The middle section of a servo's case carries its motor, sensor and gears. Sizes in mm from the output axis, X toward the motor, Z from the bottom.

- Covers meet it at Z 6.4 and 19.6, outline 28.3 x 13.3, X -7.4 to 20.9. Four 1.4 screws pass at X -5.8 and 19.3, Y ±5.05.
- Motor, 12 x 10 x 15 with a 4 mm nose: X 13.45, front at Z 18.8.
- Sensor, 7.4 x 8 x 5.5 with a 3.6 mm collar 0.3 high on its front: on the axis, front at Z 18.8, inserted from below without glue. Its 1.4 shaft needs a bearing that takes 40 N; a gear rests on it at Z 21.4.
- Gear pin, 1.2: X 7, foot at Z 19.2; a gear rests at Z 20.3.
- Board, 0.8 thick: back at Z 3.3, neck 9.4 wide near X -4.
- Lead seal: slot 5.4 x 3, centred on Z 6.4 at X -7.4.

Splashes and grit; 100,000 a year.

The lower seats of all the gear axes sit in one 1.3 mm deck, so a single tool holds the 6.45 and 7 mm distances. PA6-GF30, injection moulded, gives the stiffness for that with 1 mm walls.

The shaft runs in a boss of 2.8 mm diameter that rises to Z 21.4. About 1.9 mm of bearing length puts 40 N at 15 MPa, acceptable for short peaks with grease.

Two hooks hold the sensor. Their barbs overlap it by 0.35 mm, a strain of about 1.4% over their 5.6 mm length. Windows in the deck let the mould form the barbs without slides. Four ribs, 7.91 mm apart across the 8 mm body, crush slightly and stop it from moving.

Ribs 10.1 mm apart guide the motor's flats. Two posts run down to Z 3.3 as the board's seat, and pegs on them locate its neck. The deck stands 0.5 mm above the upper seam as a spigot, and tongues line the lower seam.

The model, in CadQuery:

```python
"""Middle case."""

from math import radians, tan
import cadquery as cq

DRAFT = 0.6
CASE_L = 28.3
CASE_W = 13.3
CASE_R = 0.7
LEAD_END = -7.4
MOTOR_END = LEAD_END + CASE_L
CASE_X = LEAD_END + CASE_L / 2
LOWER_SEAM, UPPER_SEAM = 6.4, 19.6
SCREW_INSET = 1.6
WALL = 1
SCREW_BOSS_R = 1.55
ROOM_R = 0.3
LIP_T, LIP_H, LIP_L, LIP_PLAY = 0.45, 0.6, 17, 0.05
DECK_UNDER, DECK_TOP = 18.8, 20.1
RIB_T, RIB_PITCH, RIB_FOOT, SEAT_PLAY = 0.9, 4, 11, 0.05
GRIP_X, CRUSH = 2.55, 0.045  # the four ribs that grip the potentiometer
POST_X, POST_L, POST_Y, POST_PLAY, PEG_L = -4, 1.3, 4.1, 0.1, 0.9  # the two posts that seat the board
HOOK_T, HOOK_W, HOOK_NOSE, BARB, BARB_PLAY, HOOK_WINDOW = 0.8, 2.4, 1.1, 0.4, 0.1, 1.1
CASE_HOLE_D = 1.55
SCREWS = [(x, y) for x in (LEAD_END + SCREW_INSET, MOTOR_END - SCREW_INSET) for y in (SCREW_INSET - CASE_W / 2, CASE_W / 2 - SCREW_INSET)]
MESHES = [(0.3, 8, 35), (0.25, 12, 44), (0.25, 12, 44), (0.35, 9, 31)]
CENTRES = [module * (small + large) / 2 for module, small, large in MESHES]
PIN_X = CENTRES[3]
MOTOR_X = PIN_X + CENTRES[0]
WHEEL_FOOT = (20.3, 21.4, 22.85, 24.9)
END_PLAY = 0.1
RUN_PLAY = 0.05
PIN_D = 1.2
PIN_FOOT = 19.2
PIN_PLAY = 0.02
PIN_BOSS_R = 1.6
BEARING_BOSS_R = 1.4
MOTOR_D = 12
MOTOR_FLATS = 10
MOTOR_L = 15
MOTOR_NOSE_D = 4
POT_L = 7.4
POT_W = 8
POT_H = 5.5
POT_PILOT_D = 3.6
POT_PILOT_H = 0.3
POT_SHAFT_D = 1.4
POT_BACK = DECK_UNDER - POT_H
BARB_Z = POT_BACK - BARB_PLAY
FOAM_T = 0.5
BOARD_T = 0.8
BOARD_NECK_W = 9.4
BOARD_BACK = DECK_UNDER - MOTOR_L - FOAM_T
GROMMET_NOTCH = (5.4, 3)


def level(z, x=0):
    return cq.Workplane("XY", origin=(x, 0, z))


def lean(height, draft=DRAFT):
    """How far a drafted wall moves in over this height."""
    return height * tan(radians(draft))


def case_plan():
    return cq.Sketch().rect(CASE_L, CASE_W).vertices().fillet(CASE_R)


def room_plan(inset=0.0):
    """The room between the walls and the screw bosses, centred on the case."""
    boss_r = SCREW_BOSS_R + inset
    ends = ">X or <X or >Y or <Y"
    return (
        cq.Sketch()
        .rect(CASE_L - 2 * (WALL + inset), CASE_W - 2 * (WALL + inset))
        .push([(x - CASE_X, y) for x, y in SCREWS])
        .rect(2 * boss_r, 2 * boss_r, mode="s")
        .reset()
        .vertices(f"not ({ends})")
        .fillet(boss_r)
        .reset()
        .vertices(ends)
        .fillet(ROOM_R - inset)
        .reset()
    )


def room(foot, top, foot_inset, top_inset):
    """The room's plan between two levels, with drafted walls."""
    upper = room_plan(top_inset).moved(cq.Location(cq.Vector(0, 0, top - foot)))
    return level(foot, CASE_X).placeSketch(room_plan(foot_inset), upper).loft(ruled=True)


def grommet_notch():
    """The lead's way through the end wall, half in the bottom and half in the middle case."""
    return cq.Workplane("YZ", origin=(LEAD_END - WALL, 0, LOWER_SEAM)).slot2D(*GROMMET_NOTCH).extrude(3 * WALL)


def hook_windows():
    """The openings in the deck through which the mould forms the barbs."""
    height = DECK_TOP - BARB_Z
    return (
        level(DECK_TOP)
        .pushPoints([(side * (POT_L / 2 + SEAT_PLAY - HOOK_WINDOW / 2), 0) for side in (-1, 1)])
        .rect(HOOK_WINDOW + 2 * lean(height), HOOK_W + 0.2 + 2 * lean(height))
        .extrude(-height, taper=DRAFT)
    )


hook_x = POT_L / 2 + SEAT_PLAY
part = level(LOWER_SEAM, CASE_X).placeSketch(case_plan()).extrude(UPPER_SEAM - LOWER_SEAM, taper=DRAFT)
# the gear deck is the top case's spigot
spigot_inset = 3 * LIP_PLAY
part = part.union(room(UPPER_SEAM, DECK_TOP, spigot_inset - lean(DECK_TOP - UPPER_SEAM, 10), spigot_inset))
part = part.union(level(DECK_TOP, PIN_X).circle(PIN_BOSS_R).extrude(WHEEL_FOOT[0] - DECK_TOP))
# lower bearing of the output: it takes the shaft's side load, and the gears' thrust on its top
part = part.union(level(DECK_TOP).circle(BEARING_BOSS_R).extrude(WHEEL_FOOT[1] - DECK_TOP, taper=DRAFT))
part = part.cut(room(LOWER_SEAM, DECK_UNDER, 0, lean(DECK_UNDER - LOWER_SEAM)))
# the tongues along the lower seam
part = part.union(
    level(LOWER_SEAM, CASE_X)
    .rarray(1, CASE_W - 2 * WALL + LIP_T, 1, 2)
    .rect(LIP_L, LIP_T)
    .extrude(-LIP_H)
)

# motor pocket: a cross wall and four ribs; two more ribs grip the potentiometer
inside, grip = CASE_W / 2 - WALL / 2, POT_W / 2 - CRUSH
part = part.union(
    level(DECK_UNDER, MOTOR_X - MOTOR_D / 2 - SEAT_PLAY - WALL / 2)
    .rect(WALL, 2 * inside)
    .extrude(RIB_FOOT - DECK_UNDER, taper=DRAFT)
)
for x, half, count in ((MOTOR_X, MOTOR_FLATS / 2 + SEAT_PLAY, 2), (GRIP_X + RIB_T / 2, grip, 1)):
    part = part.union(
        level(DECK_UNDER, x)
        .rarray(RIB_PITCH, half + inside, count, 2)
        .rect(RIB_T, inside - half)
        .extrude(RIB_FOOT - DECK_UNDER, taper=DRAFT)
    )

# the other two run down to the seam and on as posts: the board lies on their shoulders, between their pegs
grip_l = -GRIP_X - SCREWS[0][0] - WALL
part = part.union(
    level(DECK_UNDER, -GRIP_X - grip_l / 2)
    .rarray(1, grip + inside, 1, 2)
    .rect(grip_l, inside - grip)
    .extrude(LOWER_SEAM - DECK_UNDER, taper=DRAFT)
)
outer, peg = CASE_W / 2 - WALL - POST_PLAY, BOARD_NECK_W / 2 + POST_PLAY
part = part.union(
    level(LOWER_SEAM, POST_X + POST_L / 2)
    .rarray(1, POST_Y + outer, 1, 2)
    .rect(POST_L, outer - POST_Y)
    .extrude(BOARD_BACK - LOWER_SEAM, taper=DRAFT)
)
outer -= 2 * lean(LOWER_SEAM - BOARD_BACK)
part = part.union(
    level(BOARD_BACK, POST_X + (POST_PLAY + PEG_L) / 2)
    .rarray(1, peg + outer, 1, 2)
    .rect(PEG_L - POST_PLAY, outer - peg)
    .extrude(-BOARD_T)
)
part = part.faces("<Z").edges().chamfer(0.2)

# snap hooks for the potentiometer
for side in (-1, 1):
    part = part.union(
        level(DECK_UNDER, side * (hook_x + HOOK_T / 2))
        .rect(HOOK_T + 0.2, HOOK_W)
        .extrude(BARB_Z - DECK_UNDER, taper=DRAFT)
    )
    nose = [
        (hook_x - BARB, BARB_Z),
        (hook_x + HOOK_T, BARB_Z),
        (hook_x + HOOK_T, BARB_Z - HOOK_NOSE),
        (hook_x + 0.1, BARB_Z - HOOK_NOSE),
        (hook_x - BARB, BARB_Z - 0.2),
    ]
    part = part.union(
        cq.Workplane("XZ")
        .polyline([(side * x, z) for x, z in nose])
        .close()
        .extrude(HOOK_W / 2 - 0.1, both=True)
    )
part = part.cut(hook_windows())

# seats in the deck, with lead-ins
recess = POT_PILOT_H + END_PLAY
part = part.cut(
    cq.Workplane(obj=cq.Solid.makeCone(POT_PILOT_D / 2 + recess, POT_PILOT_D / 2, recess, cq.Vector(0, 0, DECK_UNDER)))
)
for x, z, d in ((0, DECK_UNDER + recess, POT_SHAFT_D + RUN_PLAY), (MOTOR_X, DECK_UNDER, MOTOR_NOSE_D + SEAT_PLAY)):
    part = (
        part.copyWorkplane(cq.Workplane(cq.Plane((x, 0, z), (1, 0, 0), (0, 0, -1))))
        .pushPoints([(0, 0)])
        .cskHole(d, d + 0.6, 90)
    )
part = (
    part.copyWorkplane(level(WHEEL_FOOT[0]))
    .pushPoints([(PIN_X, 0)])
    .cskHole(PIN_D + PIN_PLAY, PIN_D + 0.2, 90, depth=WHEEL_FOOT[0] - PIN_FOOT)
)
part = part.cut(grommet_notch())
part = part.copyWorkplane(level(UPPER_SEAM)).pushPoints(SCREWS).hole(CASE_HOLE_D)

result = part
```
